- Hinge for the swinging wheel arm of a small floor robot. The arm moves through 21°, many times a day, with no upkeep.
- The arm's bore is 4.2 mm and lies between two plastic walls, 24 mm apart and 2.5 mm thick each.
- Both walls have a 3.97 mm hole. Access is from the outer wall's side only.
- The load is up to 80 N at either end of the arm, across the hinge axis.
- It must not creep out or turn in the walls, and a worker fits it with one push of a hand press.
- Dust and damp from floors.
- 100,000 a year, two for each robot.

Both walls and the gap between them add up to 29 mm. A shank 29.5 mm long passes through all of it and bears in both walls, so the arm is held at two ends.

At 4 mm diameter the shear is 80 / 12.6, or about 6 MPa. Steel hardly notices that; the diameter serves the plastic, which needs the bearing area.

A head 6.4 mm across and 1.2 high stops the push at the outer wall. The other end has a taper 0.7 mm long that finds the second hole. Just under the head, over the thickness of the outer wall, the shank is knurled, so it can neither turn nor back out. The arm swings on the smooth part. A shank that is smooth all along would have just 0.03 mm of grip, which plastic loses in time. So the knurl, from 0.5 to 2.7 mm under the head, has 32 straight ridges and measures 4.15 mm across their crests, 0.18 mm more than the hole. They bite 0.09 mm deep all round, and the grooves between them leave room for the plastic that they push aside. Toward the tip the ridges slope, so that they press their way in and don't shave the hole; toward the head they end square, and the plastic springs back behind them.

At 100,000 a year it is headed cold from wire in one blow and its knurl is rolled between two dies, with no turning and hardly any waste, and zinc-plated against damp.

CAD program (FreeCAD, mm):

```python
"""Pivot pin."""

import FreeCAD as App
import Part
from FreeCAD import Vector

PIVOT_D = 4
PIVOT_L = 29.5
KNURL_D, KNURL_ROOT, RIDGES = 4.15, 3.8, 32  # across the crests, and across the floors of the grooves; the hole is 3.97

HEAD_D, HEAD_H = 6.4, 1.2
# knurl: where it ends and begins, measured from the head's underside at z = 0
KNURL = (-2.7, -0.5)


def turned(profile):
    """Revolves a section (r, z) about z, all round."""
    points = [Vector(r, 0, z) for r, z in profile]
    section = Part.Face(Part.makePolygon(points + points[:1]))
    return section.revolve(Vector(0, 0, 0), Vector(0, 0, 1), 360)


def headed_profile():
    r, head, tip, top = PIVOT_D / 2, HEAD_D / 2, -PIVOT_L, HEAD_H
    crest, (low, high) = KNURL_D / 2, KNURL  # sloped toward the tip, square toward the head
    return [(0, tip), (r - 0.4, tip), (r, tip + 0.7), (r, low), (crest, low + 0.3), (crest, high), (r, high), (r, -0.2), (r + 0.2, 0), (head - 0.2, 0), (head, 0.2), (head, top - 0.3), (head - 0.3, top), (0, top)]


def knurl_grooves():
    """The grooves that part the knurl's ridges, straight along the pin."""
    (low, high), root, mouth = KNURL, KNURL_ROOT / 2, KNURL_D / 2 + 0.02
    points = [Vector(root, 0, low), Vector(mouth, root - mouth, low), Vector(mouth, mouth - root, low)]
    groove = Part.Face(Part.makePolygon(points + points[:1])).extrude(Vector(0, 0, high - low))
    return [groove.rotated(Vector(0, 0, 0), Vector(0, 0, 1), k * 360 / RIDGES) for k in range(RIDGES)]


headed = turned(headed_profile())
result = headed.cut(knurl_grooves())
Part.show(result)
```
